- Sealed tail section of an underwater vehicle; holds four steering-fin shafts and the motor pod. x runs forward from its aft face.
- Aft: tail cone, 100 mm across, sloping 13.25°. Pod spigot 71.9 mm across, with O-rings at x = 7 and 15; six M3 on radius 40.5.
- Fore: 150 mm hull from x = 141. Its socket is 142 H8, 30.5 deep, the first 10 mm at 143.6; ten M4 screws 7 mm past the seam; two 137 x 3 O-rings.
- Fins: at x = 54, every 90°. Glands M18 x 1.5, flange 29 mm, seat 56 mm from the axis on 21 x 2 O-rings.
- Inside: gears sweep a radius of 48 from x = 38. A servo plate, 111.4 mm across, seats at x = 118; four M3 on radius 52.5.
- One 4 mm stop dowel per fin, on radius 42.5, ending 10.7 mm aft of the fin's axis.
- 1 MPa outside; 25 N per fin.
- 20 yearly.

Nearly all its interfaces are round and share one axis, so it is turned from hollow acetal bar. Acetal needs no coating in sea water and takes the threads directly.

The bore steps from 72 mm for the pod to 98 mm for the gears and 112 mm for the servo plate. Away from the fin recesses, the wall is thinnest where the gear room starts, 9.2 mm. At 1 MPa it sees 2 x 58.2² / (58.2² − 49²) = 6.9 MPa.

Outside, the cone's slope runs into the hull through a 300 mm radius. At each fin a 30 mm flat-bottomed recess gives the gland a true seat, with a face groove for its O-ring and 7 mm of wall for the thread. The four ports are milled with the housing indexed.

The stop dowels press into reamed holes in the shoulder at x = 35. The fore spigot has two grooves beyond the screw holes, so the screws stay on the wet side, and two notches for levers, since sealed joints stick.

The model, in FreeCAD:

```python
"""Fin housing."""

import math
import FreeCAD as App
import Part
from FreeCAD import Vector


def sin(degrees):
    return math.sin(math.radians(degrees))


def cos(degrees):
    return math.cos(math.radians(degrees))


def tan(degrees):
    return math.tan(math.radians(degrees))


class Holes:
    """A pattern of like holes. Each runs from its place along -Z of that place."""

    def __init__(self, places, d, depth, pitch=0, blind=False):
        self.places = places
        self.d = d
        self.depth = depth
        self.pitch = pitch  # tapped: d and depth are those of the thread
        self.blind = blind

    @property
    def drilled(self):
        return self.depth + (1.6 * self.pitch if self.blind else 0)


X_AXIS, Y_AXIS, Z_AXIS = Vector(1, 0, 0), Vector(0, 1, 0), Vector(0, 0, 1)
FORWARD = App.Placement(Vector(), App.Rotation(Y_AXIS, 90))
AFT = App.Placement(Vector(), App.Rotation(Y_AXIS, -90))


def radial(x, r, angles):
    """Places on a cylinder about X, looking outward."""
    return [App.Placement(Vector(x, 0, 0), App.Rotation(X_AXIS, a)) * App.Placement(Vector(0, 0, r), App.Rotation()) for a in angles]


def axial(x, r, angles, facing):
    """Places on a bolt circle about X, looking forward or aft."""
    return [place * facing for place in radial(x, r, angles)]


def spaced(count, first=0):
    return [first + 360 * k / count for k in range(count)]


HULL_R = 75
FIN_HOUSING_X = 170
BARREL_X = 311
EDGE = 0.3  # chamfer at each seam
SEAT_R = 71
SPIGOT_R = 70.95
SPIGOT_L = 30
RELIEF, RELIEF_L, LEAD_IN = 0.8, 10, 2.2  # the rings pass the screw holes untouched, and then meet a cone of 20 degrees
MODULE_BORE_R = 56
HULL_GROOVE_W = 4
HULL_GROOVE_DEPTH = 2.45
HULL_GROOVES = (16, 23)
SEAM_SCREWS = spaced(10)
SEAM_OFFSET = 7
SEAM_TIP_R = 61.6
PRY_ANGLES, PRY_R, PRY_L, PRY_W, PRY_DEPTH = spaced(2, 162), 72.1, 14, 6, 2  # two levers part a sealed joint


def spigot(seam, way, r=SPIGOT_R):
    """A sealed male joint, whose step fills the socket's relief under the screws."""
    step = seam + way * (RELIEF_L - 0.5)
    return [(seam - way * EDGE, HULL_R), (seam, HULL_R - EDGE), (seam, r + RELIEF), (step, r + RELIEF), (step + way * LEAD_IN, r), (seam + way * (SPIGOT_L - 2), r), (seam + way * SPIGOT_L, r - 0.7)]


def hull_grooves(seam, way):
    """Middles of the O-ring grooves."""
    return [seam + way * x for x in HULL_GROOVES]


def seam_threads(seam, way, r=SPIGOT_R):
    return Holes(radial(seam + way * SEAM_OFFSET, r + RELIEF, SEAM_SCREWS), 4, r + RELIEF - SEAM_TIP_R, 0.7, blind=True)


def pry_places(seam, way):
    """On a spigot's shoulder, looking toward its tip; X points outward or inward."""
    return axial(seam, PRY_R + PRY_W / 2, PRY_ANGLES, FORWARD if way > 0 else AFT)


TAIL_ANGLE, TAIL_BLEND_R = 13.25, 300
BLEND_X = BARREL_X - TAIL_BLEND_R * sin(TAIL_ANGLE)


def tail_r(x):
    """Radius of the straight part of the tail."""
    return HULL_R - TAIL_BLEND_R * (1 - cos(TAIL_ANGLE)) - (BLEND_X - x) * tan(TAIL_ANGLE)


POD_SPIGOT_R = 36
POD_FLANGE_BOLT_R = 40.5
POD_FLANGE_BOLTS = spaced(6)
FIN_X = 224
FIN_ANGLES = spaced(4)
RECESS_D, RECESS_Z = 30, 56
GLAND_THREAD = 18
GLAND_PITCH = 1.5
GLAND_GROOVE = (20.6, 26, 1.5)
FOLLOWER_Z = 33
FOLLOWER_HUB_L = 7
FOLLOWER_W = 5
FOLLOWER_BACK = 8.5
WASHER_Z = FOLLOWER_Z + FOLLOWER_HUB_L + FOLLOWER_W
SERVO_PLATE_X = 288
PLATE_BOLT_R = 52.5
PLATE_BOLTS = spaced(4, 45)
GEAR_ROOM_X, GEAR_ROOM_R = 205, 49
STOP_ANGLE, STOP_D, STOP_L = 30, 4, 20  # a dowel meets the follower's cut back, before the servo's own stop
STOP_X = FIN_X - (FOLLOWER_BACK + 0.4 * STOP_D * sin(STOP_ANGLE)) / cos(STOP_ANGLE) - STOP_L
FIN_HOUSING_SEAM = BARREL_X - FIN_HOUSING_X
FIN_HOUSING_L = FIN_HOUSING_SEAM + SPIGOT_L
FIN_HOUSING_TAPER = [(0, tail_r(FIN_HOUSING_X) - EDGE), (EDGE, tail_r(FIN_HOUSING_X + EDGE)), (BLEND_X - FIN_HOUSING_X, tail_r(BLEND_X)), (FIN_HOUSING_SEAM - EDGE, HULL_R, TAIL_BLEND_R)]
FIN_HOUSING_OUTSIDE = FIN_HOUSING_TAPER + spigot(FIN_HOUSING_SEAM, 1)[1:]
FIN_HOUSING_INSIDE = [(0, POD_SPIGOT_R + 0.6), (1.6, POD_SPIGOT_R), (GEAR_ROOM_X - FIN_HOUSING_X, POD_SPIGOT_R), (GEAR_ROOM_X - FIN_HOUSING_X, GEAR_ROOM_R), (SERVO_PLATE_X - FIN_HOUSING_X, GEAR_ROOM_R),
                      (SERVO_PLATE_X - FIN_HOUSING_X, MODULE_BORE_R), (FIN_HOUSING_L - 1, MODULE_BORE_R), (FIN_HOUSING_L, MODULE_BORE_R + 1)]
FIN_HOUSING_GROOVES = hull_grooves(FIN_HOUSING_SEAM, 1)
FIN_PORTS = Holes(radial(FIN_X - FIN_HOUSING_X, RECESS_Z, FIN_ANGLES), GLAND_THREAD, 11, GLAND_PITCH)
FIN_HOUSING_HOLES = [seam_threads(FIN_HOUSING_SEAM, 1),
                     Holes(axial(0, POD_FLANGE_BOLT_R, POD_FLANGE_BOLTS, AFT), 3, 8, 0.5, blind=True),
                     Holes(axial(SERVO_PLATE_X - FIN_HOUSING_X, PLATE_BOLT_R, PLATE_BOLTS, FORWARD), 3, 11, 0.5, blind=True),
                     Holes(axial(GEAR_ROOM_X - FIN_HOUSING_X, WASHER_Z - FOLLOWER_W / 2, FIN_ANGLES, FORWARD), STOP_D - 0.05, GEAR_ROOM_X - STOP_X, blind=True)]
FIN_HOUSING_PRY = pry_places(FIN_HOUSING_SEAM, 1)


def radius_arc(a, b, radius):
    """The short arc from a to b that bulges to the left of the way."""
    chord = b - a
    sagitta = radius - math.sqrt(radius ** 2 - (chord.Length / 2) ** 2)
    left = Vector(-chord.y, chord.x, 0) / chord.Length
    return Part.Arc(a, (a + b) / 2 + left * sagitta, b)


def half_section(outside, inside):
    """The half section of a turned piece: its outside from aft to fore, closed by its inside."""
    points = outside + inside[::-1]
    edges = []
    for a, b in zip(points, points[1:] + points[:1]):
        start, end = Vector(a[0], a[1], 0), Vector(b[0], b[1], 0)
        if len(b) > 2:
            edges.append(radius_arc(start, end, b[2]).toShape())
        else:
            edges.append(Part.LineSegment(start, end).toShape())
    return Part.Face(Part.Wire(edges))


def groove_ring(middle):
    floor, rim = SEAT_R - HULL_GROOVE_DEPTH, SPIGOT_R + 0.5
    start = Vector(middle - HULL_GROOVE_W / 2, 0, 0)
    return Part.makeCylinder(rim, HULL_GROOVE_W, start, X_AXIS).cut(Part.makeCylinder(floor, HULL_GROOVE_W, start, X_AXIS))


def hole_shape(holes):
    """What one hole takes away, with, under a blind thread, the tap drill's hole."""
    r, core, proud = holes.d / 2, (holes.d - holes.pitch) / 2, 1.5
    floor = [(r, -holes.depth), (core, -holes.depth), (core, -holes.drilled)] if holes.blind and holes.pitch else [(r, -holes.depth)]
    tip = (0, -holes.drilled - (core / tan(59) if holes.blind else 0))
    points = [(0, proud), (r, proud)] + floor + [tip, (0, proud)]
    section = Part.Face(Part.makePolygon([Vector(x, 0, z) for x, z in points]))
    return section.revolve(Vector(), Z_AXIS, 360)


def pry_notch():
    w, s = PRY_W / 2, (PRY_L - PRY_W) / 2
    slot = Part.Wire([
        Part.LineSegment(Vector(w, -s, 0), Vector(w, s, 0)).toShape(),
        Part.Arc(Vector(w, s, 0), Vector(0, s + w, 0), Vector(-w, s, 0)).toShape(),
        Part.LineSegment(Vector(-w, s, 0), Vector(-w, -s, 0)).toShape(),
        Part.Arc(Vector(-w, -s, 0), Vector(0, -s - w, 0), Vector(w, -s, 0)).toShape(),
    ])
    return Part.Face(slot).extrude(Vector(0, 0, -PRY_DEPTH))


def cut_at(body, shape, places):
    for place in places:
        body = body.cut(shape.transformed(place.toMatrix()))
    return body


inner, outer, depth = GLAND_GROOVE
housing = half_section(FIN_HOUSING_OUTSIDE, FIN_HOUSING_INSIDE).revolve(Vector(), X_AXIS, 360)
for middle in FIN_HOUSING_GROOVES:
    housing = housing.cut(groove_ring(middle))

recess = Part.makeCylinder(RECESS_D / 2, HULL_R - RECESS_Z)
housing = cut_at(housing, recess, FIN_PORTS.places)

gland_groove = Part.makeCylinder(outer / 2, depth, Vector(0, 0, -depth)).cut(Part.makeCylinder(inner / 2, depth, Vector(0, 0, -depth)))
housing = cut_at(housing, gland_groove, FIN_PORTS.places)

housing = cut_at(housing, pry_notch(), FIN_HOUSING_PRY)
for holes in [FIN_PORTS] + FIN_HOUSING_HOLES:
    housing = cut_at(housing, hole_shape(holes), holes.places)

result = housing.removeSplitter()
Part.show(result)
```
